Opening bottom of a robot vacuum's dust room. The owner should see how full it is.

Datum: the hinge axis; sizes are ahead of it, above it, or either side of the middle, in mm.
- Hinge pins 2 across; room for this part from 39.7 to 53.3 each side. Opens 70 degrees.
- Sealing face 0.3 up. Foam 2 thick must be squeezed to 1.3; it pushes back with about 8 N.
- Recess half-width: 95.3, and 104.8 beyond 47.7 ahead. Another unit begins 62 ahead. The recess's rear corners are cut off from 24.8 ahead, rounded 10.3 there, to a half-width of 66.1 at 3.7 ahead. A hatch, 39.5 either side, begins 17.8 ahead.
- Side walls have windows 48 to 53.5 ahead, lower edge 8.95 up; the wall's inner face is at 102.2 there.
- Filter frame, underside 11 up, edges at 76, must not drop.
- Rubber lips and a strip, 4 thick together, go below on 2.2 x 9.5 screws at 0 and ±88, 48.5 ahead. Air enters between the lips, 52.8 to 55 ahead.
- Dust, 0.1 kg, must not fall back out.
- Opens with under 25 N. 100,000 a year.

It must be clear and also flex at every emptying. Polycarbonate does both, so plate, hinge and latches are one moulding.

- The plate is 2 mm thick. Its top lies 1.3 mm under the sealing face, which sets the foam's squeeze.
- A latch at each front corner is 1.2 mm thick and bends over about 10 mm. It hooks 0.65 mm into its window, a strain of 1.5 x 1.2 x 0.65 / 10², or 1.2 %. The barb's back slopes 30 degrees, so a pull opens it. I expect 8 N each, to be tested; that beats the foam and needs at most about 14 N at the front edge.
- The air slot is 2.2 mm wide, with three bridges that tie its edges together.
- Behind it a dam 6.4 mm high keeps settled dust in. Three pillars on the dam take the lips' screws.
- Four props end 0.1 mm under the filter frame.
- The hinge knuckles are 6.2 mm across with 2.15 mm holes.

The model, in CadQuery:

```python
"""Bin floor. The clear floor swings down to let the dust and the filter out. A latch at each front corner holds 8 N; their backs slope 30 degrees, so a pull on the lip opens them. The origin is the robot's middle at ground level: the hinge axis lies at y = 137.5, z = 15, and ahead is -y."""

import cadquery as cq

SIDES = (1, -1)  # left, right
DRAFT = 0.6
THIN = 2
SHUT_OFF = 3  # the lean of an edge along which the halves of a mould close on each other
BIG, SMALL = 2.9, 2.2  # tapping screws
PILOT_PC = 1.9  # the small screw in polycarbonate
BOSS = {BIG: 6.4, SMALL: 4.8}
BELLY = 12
BIN_X = 104.5
DECK = 28
FLOOR_X = 95
HINGE_AT = (137.5, 15)
KNUCKLE_X = (40, 53, 66)
KNUCKLE_HOLE = 2.15
LATCH_X, LATCH_Y, LATCH_Z = 101.9, (84.5, 89), 24
BARB_BACK = ((LATCH_X - 0.1, LATCH_Z - 0.22), (LATCH_X + 0.95, LATCH_Z + 0.39))
FLOOR_Y, EJECTOR_MARKS = 80.1, ((82, 97), (46, 126.8))
LIP_END = 92
LIP_SCREWS = ((0, 89), (88, 89), (-88, 89))
SLOT_X = 88
SLOT_Y = (82.5, 84.7)
SLOT_BRIDGES = (0, 45)
DAM_TOP = 20.4
FILTER_X = 76
FILTER_PROPS = (96, 114)
HATCH_Y = (119.7, 145.6)


def both(*points):
    """Each point on the left and on the right."""
    return [(side * x, y) for x, y in points for side in SIDES]


def block(x0, x1, y0, y1, start, end, draft=DRAFT):
    """A block, true to size at start, extruded to end; its sides lean in by the draft."""
    middle = ((x0 + x1) / 2, (y0 + y1) / 2, start)
    return cq.Workplane("XY", origin=middle).rect(x1 - x0, y1 - y0).extrude(end - start, taper=draft)


def latch_prism(*corners):
    """An outline in (x, z) across the left latch's width; its flanks lean in."""
    prism = (
        cq.Workplane("XZ", origin=(0, LATCH_Y[1], 0))
        .polyline(corners)
        .close()
        .extrude(LATCH_Y[1] - LATCH_Y[0])
    )
    return prism.intersect(block(-BIN_X, BIN_X, *LATCH_Y, BELLY, DECK, SHUT_OFF))


top, hinge_y = BELLY + THIN, HINGE_AT[0]

# Hinge knuckles
hinge = cq.Workplane("YZ", origin=(KNUCKLE_X[0], *HINGE_AT))
knuckle_length = KNUCKLE_X[1] - KNUCKLE_X[0]
knuckles = (
    block(KNUCKLE_X[0] + 0.2, KNUCKLE_X[1] - 0.2, 130, hinge_y, BELLY + 0.3, top + 0.9)
    .union(hinge.circle(6.2 / 2).extrude(knuckle_length))
    .cut(hinge.circle(KNUCKLE_HOLE / 2).extrude(knuckle_length))
    .mirror("YZ", union=True)
)

# Floor panel: an ear at each hinge, the middle up to the hatch, and the strip along the front
ear = (
    cq.Sketch()
    .polygon(
        [
            (KNUCKLE_X[0], 85),
            (FLOOR_X, 85),
            (FLOOR_X, 112.5),
            (KNUCKLE_X[2], 133.5),
            (KNUCKLE_X[0], 133.5),
            (KNUCKLE_X[0], 85),
        ]
    )
    .vertices(cq.selectors.NearestToPointSelector((FLOOR_X, 112.5, 0)))
    .fillet(10)
)
panel = (
    cq.Workplane("XY", origin=(0, 0, top))
    .placeSketch(ear)
    .extrude(BELLY - top, taper=1)
    .mirror("YZ", union=True)
    .union(block(-50, 50, 85, HATCH_Y[0] - 0.5, top, BELLY, 1))
    .union(block(-BIN_X, BIN_X, FLOOR_Y, 89.5, top, BELLY, 1))
)

# Latches, and the room under each latch's barb, down through the floor
latches = latch_prism(
    (LATCH_X - 1.45, BELLY),
    (LATCH_X - 0.22, BELLY),
    *BARB_BACK,
    (LATCH_X + 0.95, LATCH_Z + 0.7),
    (LATCH_X - 0.4, LATCH_Z + 3),
    (LATCH_X - 1.3, LATCH_Z + 3),
).mirror("YZ", union=True)
barb_rooms = latch_prism(
    (LATCH_X - 0.22, BELLY), (LATCH_X + 1.6, BELLY), *BARB_BACK[::-1]
).mirror("YZ", union=True)

# Ribs under the knuckles
ribs = (
    block(KNUCKLE_X[0] + 0.3, KNUCKLE_X[0] + 1.5, 120, 133, BELLY, BELLY - 0.8, 10)
    .union(block(KNUCKLE_X[1] - 1.5, KNUCKLE_X[1] - 0.3, 123, 133, BELLY, BELLY - 0.8, 10))
    .mirror("YZ", union=True)
)

# Filter props
props = (
    cq.Workplane("XY", origin=(0, 0, top - 0.5))
    .pushPoints(both(*[(FILTER_X - 3.9, y) for y in FILTER_PROPS]))
    .rect(1.4, 5)
    .extrude(DECK - THIN - 0.1 - (top - 0.5), taper=DRAFT)
)

# Dam behind the suction slot, with the bosses of the lip's screws
boss_reach = LIP_SCREWS[0][1] - SLOT_Y[1]
dam = (
    cq.Workplane("XY", origin=(0, 0, top - 0.5))
    .pushPoints([(x, (SLOT_Y[1] + y) / 2) for x, y in LIP_SCREWS])
    .slot2D(boss_reach + BOSS[SMALL], BOSS[SMALL], 90)
    .extrude(DAM_TOP - (top - 0.5), taper=DRAFT)
    .intersect(block(-BIN_X, BIN_X, SLOT_Y[1] + 0.1, LIP_END, top - 0.5, DAM_TOP))
    .union(block(-SLOT_X, SLOT_X, SLOT_Y[1] + 0.1, SLOT_Y[1] + 1.5, top - 0.5, DAM_TOP))
)

pilots = (
    cq.Workplane("XY", origin=(0, 0, BELLY))
    .pushPoints(LIP_SCREWS)
    .circle((PILOT_PC + 0.06) / 2)
    .extrude(top + 5.2 - BELLY, taper=0.55)
)

suction_slot = block(-SLOT_X, SLOT_X, *SLOT_Y, BELLY, top, 0)
for x, half in ((SLOT_BRIDGES[0], 4), *both((SLOT_BRIDGES[1], 1.5))):
    suction_slot = suction_slot.cut(block(x - half, x + half, 80, 90, BELLY - 1, top + 1, 0))

ejector_marks = (
    cq.Workplane("XY", origin=(0, 0, top))
    .pushPoints(both(*EJECTOR_MARKS))
    .circle(6 / 2)
    .extrude(-0.2, taper=3)
)

result = (
    knuckles.union(panel)
    .union(latches)
    .cut(barb_rooms)
    .union(ribs)
    .union(props)
    .union(dam)
    .cut(pilots)
    .cut(suction_slot)
    .cut(ejector_marks)
)
```
